Wanted: the last wheel of a robot's forearm roll drive. It is fixed to the rear end of the forearm tube and turns it.

Datum is the tube's end face, forward positive. The tube is 70 mm across there, with eight M6 threads, 18 deep, on a 56 mm circle. A tapered bearing's inner ring, 79.6 mm outside, begins 10 mm ahead; a 1 mm shim goes before it, and your part must press on both to set the preload. A 42 mm ball bearing lies flush in the tube's end and must be kept in. A 27 mm hub turns through the middle.

The driving pinion has 14 teeth, module 1.25, 20°, shifted +0.3, 75 mm below the axis, from −15 to +3 mm. Its front bearing sits in an eccentric cup, which can raise or lower that end by up to 0.25 mm to set the mesh. Peak torque is 160 Nm, at 60 rpm, in oil. We have no tooth grinder. 1,500 a year.

At 75 mm the pair needs 120 teeth in all, so the wheel has 106. It is shifted −0.3 to balance the pinion. Peak tooth force is 160 / 0.06625 = 2.4 kN, carried on a 16 mm face.

The blank is forged in 16MnCr5, which wastes less steel than cutting a 134 mm disc from bar. It is then turned, drilled, hobbed and case-hardened. Without a tooth grinder, the flanks are lapped with their pinion; each tooth is cut 0.025 mm thin.

A 70 mm recess, ground to size, centres the wheel on the tube. Its rim reaches 9 mm forward as a 79 mm hub, which presses the shim and the bearing's inner ring without touching the cage.

The 34 mm bore clears the turning hub and still covers the edge of the 42 mm bearing, so no retaining ring is needed. Eight M6 screws at about 9 kN each hold 8 × 9 kN × 0.12 × 28 mm = 240 Nm by friction.

The model, in CadQuery:

```python
"""Tube gear. Its axis is z, which points forward; the tube's end face lies at z = 156."""

import math
import cadquery as cq


def polar(radius, angle):
    return radius * math.cos(math.radians(angle)), radius * math.sin(math.radians(angle))


SLIP = 0.04
CLOSE_MESH = 0.025  # taken off each tooth; the pinion's eccentric cup then closes the lapped pair up until its tightest spot just runs free
MODULE, COUNT, SHIFT, PRESSURE = 1.25, 106, -0.3, 20
START, END, FRONT = 142, 158, 165
TUBE_BACK = 156
EDGE = 0.5  # the chamfer on the square corners

TIP = MODULE * (COUNT + 2 + 2 * SHIFT) / 2
COLLAR = 79 / 2
BORE = 34 / 2
SEAT = (70 + SLIP) / 2


def flank():
    """Five points (radius, degrees from the tooth's middle) on an involute flank, and the root radius."""
    pressure = math.radians(PRESSURE)
    pitch = MODULE * COUNT / 2
    base, root, tip = pitch * math.cos(pressure), pitch + MODULE * (SHIFT - 1.25), pitch + MODULE * (SHIFT + 1.1)
    half = (math.pi / 2 + 2 * SHIFT * math.tan(pressure) - CLOSE_MESH / MODULE) / COUNT + math.tan(pressure) - pressure
    radii = [root + (tip - root) * share for share in (0, 0.12, 0.36, 0.66, 1)]
    return [(r, math.degrees(half - math.tan(math.acos(base / r)) + math.acos(base / r))) for r in radii], root


def tooth_gap():
    side, root = flank()
    step = 360 / COUNT
    left, right = [polar(r, a) for r, a in side], [polar(r, step - a) for r, a in side]
    return (
        cq.Workplane("XY", origin=(0, 0, START))
        .moveTo(*left[0])
        .spline(left[1:], includeCurrent=True)
        .threePointArc(polar(side[-1][0], step / 2), right[-1])
        .spline(right[-2::-1], includeCurrent=True)
        .threePointArc(polar(root, step / 2), left[0])
        .close()
        .extrude(END - START)
        .val()
    )


# The half section (radius, z) that is revolved into the turned piece
blank = (
    cq.Workplane("XZ")
    .polyline([
        (TIP - EDGE, START), (TIP, START + EDGE),
        (TIP, END - EDGE), (TIP - EDGE, END),
        (COLLAR, END),
        (COLLAR, FRONT - EDGE), (COLLAR - EDGE, FRONT),
        (SEAT + EDGE, FRONT), (SEAT, FRONT - EDGE),
        (SEAT, TUBE_BACK),
        (BORE + EDGE, TUBE_BACK), (BORE, TUBE_BACK - EDGE),
        (BORE, START + EDGE), (BORE + EDGE, START),
    ])
    .close()
    .revolve(360, (0, 0, 0), (0, 1, 0))
)

holes = (
    cq.Workplane("XY", origin=(0, 0, START))
    .polarArray(56 / 2, 0, 360, 8)
    .circle(6.6 / 2)
    .extrude(TUBE_BACK - START)
)

gap = tooth_gap()
gaps = cq.Workplane("XY").polarArray(0, 0, 360, COUNT).eachpoint(lambda place: gap.moved(place))

result = blank.cut(holes).cut(gaps)
```
